- Job: left upright of a window frame. It carries one of the two stays on which the sash hangs, and two weather seals.
- Datum: z up from the window's bottom, u inward from its left outline, y outward from the trim's face.
- Sill and head: 45° mitres, 655 over the points; cleats 4.6 × 21.5 with 36 mm legs, in a space from u = 6.5. The cleats' notches for the crimp reach u = 7.5, with their steps at z = 30.5 and 624.5.
- Stay track: 18 wide, centred on y = 31.5, on a face at u = 16. ST4.2 tapping screws at z = 241, 417 and 598.
- Wall: opening edge at u = 3, face at y = 4.5; 5 mm screws at z = 100, 290 and 582, the upper two also through the track.
- Seals, both with 4.2 barb and 2.9 neck: one at u = 38.3 with its shoulder at y = 23, one at u = 16 with its shoulder at y = 46.5.
- Loads: 60 N outward at z = 630 from wind; a 150 N shove on the open sash.
- Rain and steam; white, coated before assembly.
- 30,000 a year.

The screws decide the section. An ST4.2 thread has a pitch of 1.4 mm, so a 2 mm wall would hold little more than one turn. A rib 10 mm wide brings the wall under the track to 4.5 mm, or three turns, in 3.6 mm pilot holes. The rib also narrows the hollow to 5 mm, which fits the cleats.

Extruded 6063-T6 gives this rib, the box and both seal grooves in one pass. The bar is then mitred, drilled, powder coated and crimped.

All six holes lie on y = 31.5, the track's centre line. The wall holes are 5.5 mm and go through the whole box. Each seal sits in a T-groove with a 3 mm mouth under 1.2 mm lips, one facing the sash's room side and one its outer flange. A stepped trim in front covers the joint with the wall.

CAD program (FreeCAD, mm):

```python
"""Left jamb, lying along x: x counts down from the middle of its height (327.5 - the brief's z), and the solid's z is the brief's u."""

from math import asin, cos, radians, sin, sqrt
import FreeCAD as App
import Part
from FreeCAD import Vector

HEIGHT = 655
LEFT, RIGHT = SIDES = -1, 1
WALL, THICK_WALL, CORNER_R = 1.5, 2, 0.4
LAND_T, LAND_W = 4.5, 10  # the rib that takes a screw's thread
TRIM_STEP_U, TRIM_U, FRAME_STEP_U, FRAME_U = 7.5, 12, 33, 42
FACE_Y, FRAME_STEP = 18, 0.5
TRIM_RETURN = 4.5
FRAME_BACK_U, REBATE_U, FRAME_OUT_Y = 5, 16, 43.5
FIXING_D = 5.5
JAMB_FIXINGS_Z = 100, 290, 582  # the upper two also go through the stay's track, beside its pivot and its cap
GROOVE_W, GROOVE_H, GROOVE_LIP, GROOVE_MOUTH = 7.4, 3, 1.2, 3
INNER_SEAL = FACE_Y + THICK_WALL, FRAME_U - GROOVE_W / 2  # y and u of the groove's floor
OUTER_SEAL = FRAME_OUT_Y, 16
SASH_DEPTH = 25
HOLLOW_DEPTH = SASH_DEPTH - 2 * WALL
CRIMP_AT = 24
CRIMP_L = 6
CRIMP_W = 6
CRIMP_DEPTH = 1
TRACK_Y = 31.5
TRACK_L = 390
FOOT_Z, FOOT_TAIL, FOOT_SCREW = 260, 25, 19
STRUT_L = 215
STRUT_KNEE = 145
BRACE_L = 115
STRUT_LEAD = 7
STRUT_SWING = 38  # the sash then stands at 46 degrees
SHOE_END = 8
STOP_L = 4
STOP_SCREW = 12
CAP_SCREW = 27
SCREW_PILOT = 3.6


def slider_z(swing):
    """Height of the brace's pivot on the slider when the strut has swung out so many degrees."""
    lean = asin(STRUT_LEAD / STRUT_L) + radians(swing)
    return FOOT_Z + STRUT_KNEE * cos(lean) + sqrt(BRACE_L**2 - (STRUT_KNEE * sin(lean)) ** 2)


TRACK_Z = FOOT_Z - FOOT_TAIL
CAP_Z = TRACK_Z + TRACK_L
STOP_Z = slider_z(STRUT_SWING) - SHOE_END - STOP_L / 2
TRACK_SCREWS_Z = FOOT_Z - FOOT_SCREW, STOP_Z - STOP_SCREW, CAP_Z - CAP_SCREW


def seal_groove(y, u):
    """Outline of a groove's two lips and floor, in the direction of rising u."""
    top, under_lip = y + GROOVE_H, y + GROOVE_H - GROOVE_LIP
    outer, inner, mouth = GROOVE_W / 2, GROOVE_W / 2 - GROOVE_LIP, GROOVE_MOUTH / 2
    return [
        (top, u - outer), (top, u - mouth), (under_lip, u - mouth), (under_lip, u - inner), (y, u - inner),
        (y, u + inner), (under_lip, u + inner), (under_lip, u + mouth), (top, u + mouth), (top, u + outer),
    ]


def prism(points, direction):
    return Part.Face(Part.makePolygon(points + points[:1])).extrude(direction)


section = [
    (0, 0),  # stepped trim
    (TRIM_RETURN, 0),
    (TRIM_RETURN, WALL),
    (WALL, WALL),
    (WALL, TRIM_STEP_U - WALL),
    (2 * WALL, TRIM_STEP_U - WALL),
    (2 * WALL, TRIM_U - WALL),
    (FACE_Y, TRIM_U - WALL),
    (FACE_Y, FRAME_BACK_U),  # box
    (FRAME_OUT_Y, FRAME_BACK_U),
    (FRAME_OUT_Y, OUTER_SEAL[1] - GROOVE_W / 2),
    *seal_groove(*OUTER_SEAL),
    (FRAME_OUT_Y - WALL, OUTER_SEAL[1] + GROOVE_W / 2),
    (FRAME_OUT_Y - WALL, REBATE_U),
    (FACE_Y + THICK_WALL, REBATE_U),  # upstand
    (FACE_Y + THICK_WALL, INNER_SEAL[1] - GROOVE_W / 2),
    *seal_groove(*INNER_SEAL),
    (FACE_Y + FRAME_STEP, FRAME_U),
    (FACE_Y + FRAME_STEP, FRAME_STEP_U),
    (FACE_Y, FRAME_STEP_U),
    (FACE_Y, TRIM_U),
    (WALL, TRIM_U),
    (WALL, TRIM_STEP_U),
    (0, TRIM_STEP_U),
]

hollow = [
    (FACE_Y + THICK_WALL, FRAME_BACK_U + WALL),
    (FRAME_OUT_Y - WALL, FRAME_BACK_U + WALL),
    (FRAME_OUT_Y - WALL, REBATE_U - THICK_WALL),
    (TRACK_Y + LAND_W / 2, REBATE_U - THICK_WALL),  # land for the track's screws
    (TRACK_Y + LAND_W / 2, REBATE_U - LAND_T),
    (TRACK_Y - LAND_W / 2, REBATE_U - LAND_T),
    (TRACK_Y - LAND_W / 2, REBATE_U - THICK_WALL),
    (FACE_Y + THICK_WALL, REBATE_U - THICK_WALL),
]

# every corner is rounded but the two of the small step in the upstand
outside, inside = (
    prism([Vector(-HEIGHT / 2, y, u) for y, u in outline], Vector(HEIGHT, 0, 0))
    for outline in (section, hollow)
)
bar = outside.cut(inside)
corners = [
    e for e in bar.Edges
    if e.BoundBox.XLength > HEIGHT / 2 and abs(e.CenterOfMass.z - FRAME_STEP_U) > 0.01
]
bar = bar.makeFillet(CORNER_R, corners)

# 45 degree cuts through the corners of the window's outline
mitres = prism(
    [Vector(x, -2 * FRAME_OUT_Y, z) for x, z in [(-HEIGHT / 2, 0), (HEIGHT / 2, 0), (0, HEIGHT / 2)]],
    Vector(0, 4 * FRAME_OUT_Y, 0),
)
member = bar.common(mitres)

side = LEFT

fixing_holes = [
    Part.makeCylinder(FIXING_D / 2, REBATE_U - FRAME_BACK_U, Vector(side * (z - HEIGHT / 2), TRACK_Y, FRAME_BACK_U))
    for z in JAMB_FIXINGS_Z
]
track_holes = [
    Part.makeCylinder(SCREW_PILOT / 2, LAND_T, Vector(side * (z - HEIGHT / 2), TRACK_Y, REBATE_U - LAND_T))
    for z in TRACK_SCREWS_Z
]
for hole in fixing_holes + track_holes:
    member = member.cut(hole)

FRAME_HOLLOW = FACE_Y + THICK_WALL + HOLLOW_DEPTH / 2, FRAME_BACK_U + WALL  # middle in y, outer side in u


def lug(end, level):
    y, u = FRAME_HOLLOW
    tip = end * (HEIGHT / 2 - u - CRIMP_AT)
    outline = [(tip + end * CRIMP_L, level), (tip, level), (tip, level + CRIMP_DEPTH)]
    return prism([Vector(x, y - CRIMP_W / 2, z) for x, z in outline], Vector(0, CRIMP_W, 0))


# a lug of the hollow's outer wall is driven into the cleat's notch at each end
for end in SIDES:
    member = member.fuse(lug(end, FRAME_HOLLOW[1])).cut(lug(end, FRAME_HOLLOW[1] - WALL))

result = member.removeSplitter()
Part.show(result)
```
